Motor hub and gear cam may lie 0.3 mm apart sideways, in any direction, and still have to turn together. Your part floats between them, carries up to 3.8 N m and turns at up to 5,600 r/min.

z = 0 is its face toward the cam. The cam's face lies at z = -0.05 and has one straight slot right across it along x, 6 mm wide and 2.2 mm deep. The hub's flange, 40 mm across, lies at z = 2.55. It has two opposite notches along y, 6 mm wide and 3 mm deep, open at the rim and full width down to 15.7 mm radius. The hub's 25 mm sleeve passes through the middle.

Slots and notches are ground to 0.004 mm either way on each flank, in tempered steel. Play in each should stay between 0.01 and 0.05 mm, because it becomes lost motion in the joint. There is grease all round. We need 3,000 a year.

Two sliding directions at right angles ask for two pairs of lugs, one on each face: along x for the cam and along y for the hub.

The lugs slide under load with every turn, so the disc is of 16MnCr5, case-hardened and ground. It is turned with a rim on each face, and the rims are milled away to two lugs each.

The lugs are 5.97 mm wide, held to 0.004 mm either way on each flank, which gives 0.014 to 0.046 mm of play. They are 2 mm high, short of the slot's floor, and reach from 17 to 20 mm radius. That is as far out as the hub's flange allows, which keeps force and lost motion low: 3.8 N m / 37 mm = 103 N on each. Floating inward by 0.3 mm, they still clear the notches' rounded ends.

A relief, 3 mm wide and 0.3 mm deep, beside each flank lets the grinding wheel run out. The 25.64 mm bore gives the sleeve its 0.3 mm of float.

The model, in CadQuery:

```python
"""Slide disc."""

import cadquery as cq

ROOT_R = 0.5  # inside corner at the foot of each lug's inner end
FLOAT = 0.3  # the hub can move so far off the cam's axis
DISC_D, DISC_T = 40, 2.5
SLOT_W = 6
LUG_W, LUG_H, LUG_FROM = SLOT_W - 0.03, 2, 17
LUG_RELIEF_W, LUG_RELIEF_DEPTH = 3, 0.3  # grinding relief along each flank of the lugs, under the slots' edges
HUB_D = 25
FLOAT_BORE = HUB_D + 2 * FLOAT + 0.04  # of cam and slide disc

disc = (
    cq.Workplane("XZ")
    .moveTo(FLOAT_BORE / 2, 0)
    .lineTo(LUG_FROM - ROOT_R, 0)
    .tangentArcPoint((LUG_FROM, -ROOT_R), relative=False)
    .lineTo(LUG_FROM, -LUG_H)
    .lineTo(DISC_D / 2, -LUG_H)
    .lineTo(DISC_D / 2, DISC_T + LUG_H)
    .lineTo(LUG_FROM, DISC_T + LUG_H)
    .lineTo(LUG_FROM, DISC_T + ROOT_R)
    .tangentArcPoint((LUG_FROM - ROOT_R, DISC_T), relative=False)
    .lineTo(FLOAT_BORE / 2, DISC_T)
    .close()
    .revolve(360, (0, 0), (0, 1))
)

for z, face, turn in ((DISC_T, DISC_T, 90), (-LUG_H, 0, 0)):  # of each rim two lugs stay: one pair for the hub, one at right angles for the cam
    waste = (
        cq.Workplane("XY", origin=(0, 0, z))
        .rarray(1, LUG_W + DISC_D, 1, 2)
        .rect(2 * DISC_D, DISC_D)
        .extrude(LUG_H)
        .rotate((0, 0, 0), (0, 0, 1), turn)
    )
    relief = (
        cq.Workplane("XY", origin=(0, 0, face))
        .rarray(1, LUG_W + LUG_RELIEF_W, 1, 2)
        .box(DISC_D, LUG_RELIEF_W, 2 * LUG_RELIEF_DEPTH)
        .rotate((0, 0, 0), (0, 0, 1), turn)
    )
    disc = disc.cut(waste).cut(relief)

result = disc
```
